If a canner's clamps are undone under pressure, three of these must catch the lid. Datum: the ceiling of a pocket under the lid and the axis of a 5.5 mm hole through it. "Forward" is the way the lid turns to lock.

- Pocket: 10.4 mm wide, 3 mm deep, from 9 mm forward to about 12 mm back, where it is open; 6 mm of lid above it.
- Catches under a ledge on the pot, from 8 to 13.5 mm down. When locked, the ledge's end is about 6 mm back and must stop the hook there; its underside is flat up to 3 mm back, then relieved.
- A fixed boss stands 7 mm forward.
- The lid must rise 1 to 2 mm before it is caught, so that it leaks.
- Must leave the ledge within 18 mm of travel.
- Load: 2.8 kN each. Steam and water.
- 60,000 a year.

The hook has to reach round the end of the ledge and back under it, which makes a C. It is bent from 6 × 10 mm flat wire in 23MnB4, then hardened and tempered to about 38 HRC and nickel plated.

The toe's upper face lies 15 mm down, which gives 1.5 mm of rise. It reaches 6 mm forward, 1 mm short of the boss, and comes free after about 12 mm of travel. Between its lead-in and the 3 mm inside bend, 8 mm of flat toe bears on the ledge.

The load acts 10 mm from the middle of the web: 2,800 × 10 / 60 + 2,800 / 60 = 513 MPa in a straight bar, and about 750 MPa inside the bend. That rules out unhardened steel.

An M5 screw from above threads into the hook's full 6 mm. It stands within 1 mm of the load's line, so the hook hardly pries on it. A 1 mm ramp at 45° on the toe draws in a tilted lid.

The part in OpenSCAD (millimetres):

```openscad
// Hook. Its origin is on the ceiling of the lid's pocket, on the screw's axis; its back lies toward +y, and forward is -y.

$fn = 96;

// a short lead-in on the hook's toe: it draws a tilted lid down as it is turned
RAMP_H = 1;
RAMP_ANGLE = 45;
HOOK_T = 6;
HOOK_W = 10;
HOOK_H = 21;
HOOK_BEND = 3;
HOOK_EDGE = 0.5;
HOOK_BACK = 38;
HOOK_LEG = 18;
HOOK_SCREW_T = 26;
HOOK_SCREW_D = 5;

eps = 0.01;

function slope(angle) = tan(angle);

back = HOOK_BACK - HOOK_SCREW_T;
tip = back - HOOK_LEG;
bend_r = HOOK_BEND + HOOK_T;  // outer radius of the bends
bend_y = back - bend_r;       // axis of the bends

// cross-section of the bar, with the bend's axis at x = 0
module section() {
    translate([HOOK_BEND, -HOOK_W / 2])
        offset(r = HOOK_EDGE)
            offset(delta = -HOOK_EDGE)
                square([HOOK_T, HOOK_W]);
}

// one arm, its bend and half of the back, lying flat with mid-height at y = 0
module half_hook() {
    arm = bend_y - tip;
    half_back = HOOK_H / 2 - bend_r;

    translate([bend_y, half_back, 0]) {
        rotate_extrude(angle = 90)
            section();
        rotate([90, 0, 0])
            linear_extrude(half_back)
                section();
        rotate([90, 0, 90])
            translate([0, 0, -arm])
                linear_extrude(arm)
                    section();
    }
}

module hook() {
    translate([0, 0, -HOOK_H / 2])
        rotate([90, 0, 90]) {
            half_hook();
            mirror([0, 1, 0])
                half_hook();
        }
}

module ramp() {
    translate([0, tip, HOOK_T - HOOK_H])
        rotate([90, 0, 90])
            linear_extrude(2 * HOOK_W, center = true)
                polygon([
                    [-eps, eps],
                    [-eps, -RAMP_H - eps * slope(RAMP_ANGLE)],
                    [(RAMP_H + eps) / slope(RAMP_ANGLE), eps],
                ]);
}

module screw_hole() {
    translate([0, 0, -(HOOK_T + 1)])
        cylinder(d = HOOK_SCREW_D, h = HOOK_T + 1 + eps);
}

difference() {
    hook();
    ramp();
    screw_hole();
}
```
